Close the fingertip end of a silicone air bellows, for good and without leaks. It sees 0.65 bar of pressure and 0.5 bar of vacuum in turn, thousands of times; the thrust on the end reaches 7 N.

The bellows ends in a neck, 11.2 outside and 8.9 inside, which sits in a closed plastic ring, 8 wide, whose bore is 11.2 at the middle and widens by its draft to 11.28 at both faces. Put y = 0 at the ring's middle, outward positive. The neck stops at y = 2.6, so the last stretch of the ring's bore is free for you. Inward, the neck ends at y = -4.1 and the bellows widens into its first fold; the 8.9 bore runs on through the fold's 0.55 wall, to y = -4.65.

The end shows on the finger and may brush clothing. Assembly is by hand press, with no adhesive. Make 100,000 a year.

With no adhesive, the seal has to come from squeeze. A 9.3 mm stem leaves 0.95 mm between itself and the ring's middle for a neck wall of 1.15 mm, so the silicone is squeezed by a sixth all round, and still by a seventh at the ring's inner face.

Squeeze alone might creep out under 7 N. A barb 9.9 mm across therefore snaps in behind the neck, led in by a cone of about 18 degrees. At the outer end a pilot, 11.36 mm across and 1.5 mm long, presses into the free stretch of the ring and centres the cap.

HDPE is tough and a little soft, which suits a press fit and a snapped barb. It is injection moulded, with slides for the barb. The slides part along the stem, so two lines cross the seal: flash and step there must stay under 0.05 mm, a quarter of the silicone's squeeze.

Outside is a smooth dome, 14 mm across and 5.4 mm high, with nothing to catch clothing. A hollow from the inner end leaves 1.8 mm at the dome's top and about 1.2 mm in the stem. The dome's rim stays up to 3.6 mm thick and may sink a little.

CAD program (CadQuery, mm):

```python
"""Tip cap."""

import math
import cadquery as cq

CREST_R = 7.5
NECK_R = 5.6
SKIN = 0.55
NECK_T = 1.15
BAND_W = 8
LAND_Y = BAND_W / 2 + 0.1  # from the ring's middle to the dome's foot, and inward to the neck's end
CAP_BARB = (7, 9.3, 9.9)
CAP_BARB_L = 11
CAP_PILOT = (11.36, 1.5)  # the pilot is pressed into the ring, and the neck ends against it
CAP_L = 9.5


def cap_spigot(side):
    """The cap's barbed spigot, from the dome's foot into the neck, toward side."""
    _, stem, crest = (d / 2 for d in CAP_BARB)
    pilot, catch = CAP_PILOT[0] / 2, 2 * LAND_Y + SKIN + 0.05
    outline = [
        (0, -0.5),
        (pilot, -0.5),
        (pilot, CAP_PILOT[1] - 0.4),
        (pilot - 0.3, CAP_PILOT[1]),
        (stem, CAP_PILOT[1]),
        (stem, catch),
        (crest, catch),
        (NECK_R - NECK_T - 0.2, CAP_BARB_L),
        (0, CAP_BARB_L),
    ]
    return (
        cq.Workplane("XY")
        .polyline([(r, side * (y - LAND_Y)) for r, y in outline])
        .close()
        .revolve(360, (0, 0, 0), (0, 1, 0))
    )


def cap_hollow(side, depth):
    """The bore of a spigot, which ends depth behind its root."""
    r = CAP_BARB[0] / 2 - 0.15
    length = CAP_BARB_L + depth + 1
    tip = -side * (LAND_Y + depth)
    end = tip + side * length
    return (
        cq.Workplane("XY")
        .polyline([(0, tip), (r, tip), (r + length * math.tan(math.radians(0.6)), end), (0, end)])
        .close()
        .revolve(360, (0, 0, 0), (0, 1, 0))
    )


# its dome's foot stands 0.1 off the ring's face
outline = (
    cq.Sketch()
    .polygon([(0, LAND_Y), (CREST_R - 0.5, LAND_Y), (CREST_R - 0.9, CAP_L), (0, CAP_L), (0, LAND_Y)])
    .vertices(">XY")
    .fillet(4)
)
cap = (
    cq.Workplane("XY")
    .placeSketch(outline)
    .revolve(360, (0, 0, 0), (0, 1, 0))
    .union(cap_spigot(-1))
    .cut(cap_hollow(-1, CAP_L - 1.8 - LAND_Y))
)

result = cap
```
